- One of seven contacts in the plug of a fan tray that is changed under power. 350,000 a year.
- Datum: the seat in a plastic wall that stops the pin when it is pushed in from the mating side. Forward is toward the socket.
- The wall has a 0.79 mm hole behind the seat and a 1.6 mm pocket ahead of it. Behind the seat it is 1.9, 2.65 or 3.4 mm thick, by position; one pin must suit all three.
- Beyond the wall, the pin is soldered flat on a board's pad, with at least 2 mm on it.
- The socket takes round pins of 0.7 to 0.9 mm. Its face is 0.8 to 3.4 mm ahead of the seat, and the pin must enter by at least 3 mm.
- Plugging pushes it back, unplugging pulls it forward, with up to 6 N; spare the solder.
- Current: 2 A at most.

At 350,000 a year a round pin headed from wire is the natural choice, with hardly any scrap. I use C260 brass, which heads well, and plate it with gold for a contact that is made and broken in service. At 0.8 mm it sits in the middle of the socket's range, and 2 A over 0.5 mm² is 4 A/mm².

The one upset feature is a flange, 1.4 mm across and 0.6 mm long. It bears on the seat and takes the push, and it fits the pocket with 0.1 mm round it.

Ahead of the seat the pin is 6.8 mm long, so it enters the socket by 3.4 mm even in the worst position. Behind, 5.6 mm leaves 2.2 mm on the pad through the thickest wall.

Both ends taper to 0.4 mm over 0.4 mm, to find the hole and the socket. A knurl rolled behind the flange must hold the pull; this needs testing. A plain shank would be only 0.01 mm over its hole, which the moulding's tolerance can use up, and then the solder would take the pull. The knurl is straight, with twenty crests 0.86 mm across, which bite 0.035 mm into the hole all round. It runs from 0.2 to 1.8 mm behind the seat, so that it stays inside the thinnest wall.

The model, in FreeCAD:

```python
"""Contact pin."""

import FreeCAD as App
import Part
from FreeCAD import Vector

PIN_D = 0.8
PIN_L = 6.8
PIN_TAIL = 5.6
PIN_POINT = 0.4
FLANGE_D = 1.4
FLANGE_L = 0.6
KNURL_D = 0.86  # over the crests; the hole is 0.79
KNURL_FROM = 0.2
KNURL_TO = 1.8  # the thinnest wall is 1.9
KNURL_CRESTS = 20


def turned(*outline):
    """A solid of revolution about z, from (radius, z) corners."""
    points = [Vector(r, 0, z) for r, z in outline]
    face = Part.Face(Part.makePolygon(points + points[:1]))
    return face.revolve(Vector(0, 0, 0), Vector(0, 0, 1), 360)


def pin_profile(flange=FLANGE_D, length=FLANGE_L):
    r = PIN_D / 2
    return [
        (0, -PIN_TAIL),
        (r / 2, -PIN_TAIL),
        (r, PIN_POINT - PIN_TAIL),
        (r, -KNURL_TO),
        (KNURL_D / 2, -KNURL_TO),
        (KNURL_D / 2, -KNURL_FROM),
        (r, -KNURL_FROM),
        (r, 0),
        (flange / 2, 0),
        (flange / 2, length),
        (r, length),
        (r, PIN_L - PIN_POINT),
        (r / 2, PIN_L),
        (0, PIN_L),
    ]


def knurl_valleys():
    """Square bars with an edge inward, to cut between the crests."""
    depth = KNURL_D - PIN_D  # as far below the shank as the crests stand above it
    r = KNURL_D / 2
    corners = [
        Vector(r + depth, 0, -KNURL_TO),
        Vector(r, depth, -KNURL_TO),
        Vector(r - depth, 0, -KNURL_TO),
        Vector(r, -depth, -KNURL_TO),
    ]
    square = Part.Face(Part.makePolygon(corners + corners[:1]))
    bar = square.extrude(Vector(0, 0, KNURL_TO - KNURL_FROM))
    return [
        bar.rotated(Vector(0, 0, 0), Vector(0, 0, 1), i * 360 / KNURL_CRESTS)
        for i in range(KNURL_CRESTS)
    ]


result = turned(*pin_profile()).cut(knurl_valleys()).removeSplitter()
Part.show(result)
```
